The output of a small planetary gearhead: three planets push it round at 300 rpm, with 75 N m in an emergency stop, while the customer's pulley pulls 1650 N across it at z = 79 and 1600 N pushes it inward. z = 0 is the end toward the motor. The planets, 24.6 mm across and 11 wide with a 0.5 mm washer on each side, run on 8 mm pins, 20 long, at 15 mm radius, inside a ring gear of 52.9 mm bore; a 14 mm hub nose and a 7.3 mm sun with a 5 mm stub enter along the axis, as far as z = 20. Two taper bearings of 25 mm bore sit from z = 21 to 36 and 39 to 54, to be clamped together by a nut with an M22 x 1 thread that ends at z = 62. The shaft end is 16 k6 from z = 65 to 93, with a 5 x 5 x 22 key and an M5 thread. Output: 400 a year.

Cage and shaft are one piece of 42CrMo4, because a joint between them would have to carry 75 N m in very little room. It is turned, then the windows are milled.

The cage is 50 mm across and 20 long, 1.45 mm clear of the ring gear. Three windows, 29 x 12.2 mm, let planets and washers in from the side with 0.2 mm of end play. Solid pillars about 21 mm wide at the rim remain between them. The two 3.9 mm cheeks hold each pin at both ends; their holes are reamed in line to 7.97 for a press fit. In a stop a pin carries 75 / 0.015 / 3 = 1.67 kN, only 27 MPa on the cheeks.

The bearing seat ends 0.5 mm short of the front bearing's outer face, so the nut bears on the ring. The keyed end is the weakest in torsion: 13 mm left of 16 gives 174 MPa at 75 N m.

The part in CadQuery (millimetres):

```python
"""Carrier shaft. Planet cage and output shaft in one; z = 0 is the cage's rear face, the keyway is on +x."""

import math
import cadquery as cq

PITCH = {2.5: 0.45, 3: 0.5, 4: 0.7, 5: 0.8, 6: 1, 7: 0.75, 8: 1, 22: 1}
TAP_DRILL = {2.5: 2.05, 3: 2.5, 4: 3.3, 5: 4.2, 6: 5, 7: 6.3, 22: 21}
POINT = 140  # included angle of a drill's point
LEAD = 0.5  # chamfer of the cage's edges, and lead-in of the bearing seat and the nut's thread
SEAL_LEAD = 0.8  # chamfer of the shaft end
K6 = 0.01  # a bearing seat over its nominal size
P9 = 0.03
TAPER_BORE = 25
TAPER_T = 15
THRUST_WASHER = (8, 14, 0.5)
OUTPUT_KEY = (5, 22, 3)
RELIEF_W = 2
ADAPTER_T = 20
GEARBOX_L = 70
OUTPUT_PILOT_L = 5
INPUT_L = 12
SHOULDER_L = 3
MODULE = 0.5
SUN_TEETH = 12
PLANET_TEETH = 48
PLANET_W = 11
ORBIT_R, PLANETS = MODULE * (SUN_TEETH + PLANET_TEETH) / 2, (0, 120, 240)
CARRIER_D, CARRIER_L, CARRIER_HOLE_D, CARRIER_COLLAR_D, CARRIER_COLLAR_L = 50, 20, 16, 31, 1
CAGE_W, CAGE_R, CAGE_FLOOR, PLANET_PLAY = 29, 4, 2, 0.2  # the planets' windows
SUN_ROOM, STUB_ROOM_D, STUB_ROOM = 1, 7, 5.5  # the holes for the sun and its stub go this far beyond the front cheek's inner face, the stub's on into the shaft
CAGE_H = PLANET_W + 2 * THRUST_WASHER[2] + PLANET_PLAY
CHEEK_T = (CARRIER_L - CAGE_H) / 2
PLANET_PIN_HOLE = 7.97
PLANET_PIN_DEEP = 21.2
OUTPUT_NUT_M, OUTPUT_NUT_RELIEF_D, OUTPUT_NUT_REACH = 22, 20.4, 0.5  # OUTPUT_NUT_REACH: the bearing overhangs its seat, so that the nut bears on it
OUTPUT_COLLAR_D = 20
OUTPUT_D, OUTPUT_L, OUTPUT_REACH, KEY_END = 16, 28, 36, 3  # 16 k6 shaft end, 36 from the mounting face
OUTPUT_M, OUTPUT_THREAD = 5, 10
X_FACE = ADAPTER_T + GEARBOX_L
X_CARRIER = ADAPTER_T + INPUT_L + 1
X_INNER_BEARING = X_CARRIER + CARRIER_L + CARRIER_COLLAR_L
X_SHOULDER = X_INNER_BEARING + TAPER_T
X_OUTER_BEARING = X_SHOULDER + SHOULDER_L
X_OUTPUT_NUT = X_OUTER_BEARING + TAPER_T
X_PILOT = X_FACE + OUTPUT_PILOT_L
X_TIP = X_FACE + OUTPUT_REACH
X_OUTPUT_KEY = X_TIP - KEY_END - OUTPUT_KEY[1] / 2


def polar(radius, angle):
    return radius * math.cos(math.radians(angle)), radius * math.sin(math.radians(angle))


def chamfered(points):
    """A contour of (diameter, z) from corners (diameter, z) or (diameter, z, chamfer)."""
    out = []
    for i, (d, z, *size) in enumerate(points):
        if not size:
            out.append((d, z))
            continue
        for other in (points[i - 1], points[(i + 1) % len(points)]):
            length = math.hypot((other[0] - d) / 2, other[1] - z)
            out.append((d + (other[0] - d) * size[0] / length, z + (other[1] - z) * size[0] / length))
    return out


def turned(points):
    """A turned piece from the corners of its half section."""
    return (
        cq.Workplane("XZ")
        .polyline([(d / 2, z) for d, z in chamfered(points)])
        .close()
        .revolve(360, (0, 0, 0), (0, 1, 0))
    )


def tapped(size, depth):
    """A blind thread down from z = 0, drilled three pitches deeper."""
    drill = TAP_DRILL[size]
    drill_depth = depth + 3 * PITCH[size]
    tip = drill_depth + drill / 2 / math.tan(math.radians(POINT / 2))
    return turned([(0, 0), (size, 0), (size, -depth), (drill, -depth), (drill, -drill_depth), (0, -tip)])


CARRIER_END = X_TIP - X_CARRIER
CARRIER_SEAT_Z = CARRIER_L + CARRIER_COLLAR_L
CARRIER_SEAT_END = X_OUTPUT_NUT - OUTPUT_NUT_REACH - X_CARRIER
CARRIER_OUTSIDE = [
    (CARRIER_D, 0, LEAD), (CARRIER_D, CARRIER_L, LEAD), (CARRIER_COLLAR_D, CARRIER_L), (CARRIER_COLLAR_D, CARRIER_SEAT_Z),
    (TAPER_BORE + K6, CARRIER_SEAT_Z), (TAPER_BORE + K6, CARRIER_SEAT_END, LEAD),
    (OUTPUT_NUT_RELIEF_D, CARRIER_SEAT_END), (OUTPUT_NUT_RELIEF_D, CARRIER_SEAT_END + RELIEF_W),
    (OUTPUT_NUT_M, CARRIER_SEAT_END + RELIEF_W),
    (OUTPUT_NUT_M, X_PILOT - X_CARRIER, LEAD), (OUTPUT_COLLAR_D, X_PILOT - X_CARRIER), (OUTPUT_COLLAR_D, CARRIER_END - OUTPUT_L, 1.2),
    (OUTPUT_D + K6, CARRIER_END - OUTPUT_L), (OUTPUT_D + K6, CARRIER_END, SEAL_LEAD)]

window = (
    cq.Workplane("YZ", origin=(CAGE_FLOOR, 0, CARRIER_L / 2))
    .rect(CAGE_W, CAGE_H)
    .extrude(CARRIER_D / 2)
    .edges("|X")
    .fillet(CAGE_R)
)

carrier = (
    turned([(0, 0), *CARRIER_OUTSIDE, (0, CARRIER_END)])
    .copyWorkplane(cq.Workplane("XY"))
    .circle(CARRIER_HOLE_D / 2)
    .cutBlind(CHEEK_T + CAGE_H + SUN_ROOM)
    .copyWorkplane(cq.Workplane("XY"))
    .circle(STUB_ROOM_D / 2)
    .cutBlind(CHEEK_T + CAGE_H + STUB_ROOM)
)
for angle in PLANETS:
    carrier = carrier.cut(window.rotate((0, 0, 0), (0, 0, 1), angle))
carrier = (
    carrier
    .copyWorkplane(cq.Workplane("XY"))
    .pushPoints([polar(ORBIT_R, a) for a in PLANETS])
    .circle(PLANET_PIN_HOLE / 2)
    .cutBlind(PLANET_PIN_DEEP)
)

# A closed keyway on the +x side of the shaft
keyway = (
    cq.Workplane("YZ", origin=(OUTPUT_D / 2 - OUTPUT_KEY[2], 0, X_OUTPUT_KEY - X_CARRIER))
    .slot2D(OUTPUT_KEY[1], OUTPUT_KEY[0] - P9, 90)
    .extrude(OUTPUT_KEY[0])
)
carrier = carrier.cut(keyway).cut(tapped(OUTPUT_M, OUTPUT_THREAD).translate((0, 0, CARRIER_END)))

result = carrier
```
